We need a removable guard round a live needle point on an ionizer bar. Take the outer nose face as zero, outward positive.

The needle is 1.5 mm thick and its tip stands at +9.5 mm, at about 7 kV. A fingertip of 4 mm radius must not touch it, yet ions must get out. The guard goes through an 8 mm hole in the 1.5 mm nose wall and screws into an insulating bush with an M7 x 1 thread from -1.5 to -7 mm. It also has to clamp the nose against that bush. The flat on the nose is 13 mm wide.

Technicians take it off by hand to change the needle, with the bar in place. Expect a 50 N sideways knock at its outer end, and ozone from the point. The yearly need is 12,000.

PVC insulates and moulds well. The mould splits along the axis and forms the outside thread directly, so nothing has to unscrew. The bore widens all the way from 3.4 mm at the neck to 6.8 mm at the mouth, which lets one core pin draw out.

The rim stands at 13 mm, 3.5 mm beyond the tip. A 4 mm radius fingertip sinks only 1.9 mm into a 6.8 mm mouth.

The thread is 6.5 mm long: 1.5 mm through the nose and 5 mm in the bush, so five turns free it. It ends 0.5 mm short of the bush's floor, and the 9.5 mm shoulder seats on the nose first.

The knock is the weak point. At the bush's face, 50 N x 14.5 mm on the thread root, about 5.8 mm outside and 3.5 mm inside, gives 44 MPa if the shoulder does not help. Rigid PVC stands about 50, so this needs a test.

CAD program (OpenSCAD, mm):

```openscad
// Shroud. It screws through the nose into its bush, and its shoulder clamps the nose between them.

$fn = 96;

DRAFT = 0.6;
EDGE_R = 0.6;
SHROUD_D = 9.5;
SHROUD_TOP = 13;
MOUTH_D = 6.8;
THROAT_D = 5.8;
THROAT_Z = 3;
NECK_D = 3.4;
THREAD_D = 7;
THREAD_L = 6.5;
TAPER = tan(DRAFT);

module shroud() {
    rotate_extrude()
        polygon([
            [NECK_D / 2, -THREAD_L],
            // chamfered thread end
            [THREAD_D / 2 - EDGE_R, -THREAD_L],
            [THREAD_D / 2, -THREAD_L + EDGE_R],
            [THREAD_D / 2, 0],
            [SHROUD_D / 2, 0],
            // rounded top edge
            for (a = [0 : 5 : 90])
                [SHROUD_D / 2 - EDGE_R + EDGE_R * cos(a),
                 SHROUD_TOP - EDGE_R + EDGE_R * sin(a)],
            [MOUTH_D / 2, SHROUD_TOP],
            [THROAT_D / 2, THROAT_Z],
            [NECK_D / 2 + THREAD_L * TAPER, 0]
        ]);
}

shroud();
```
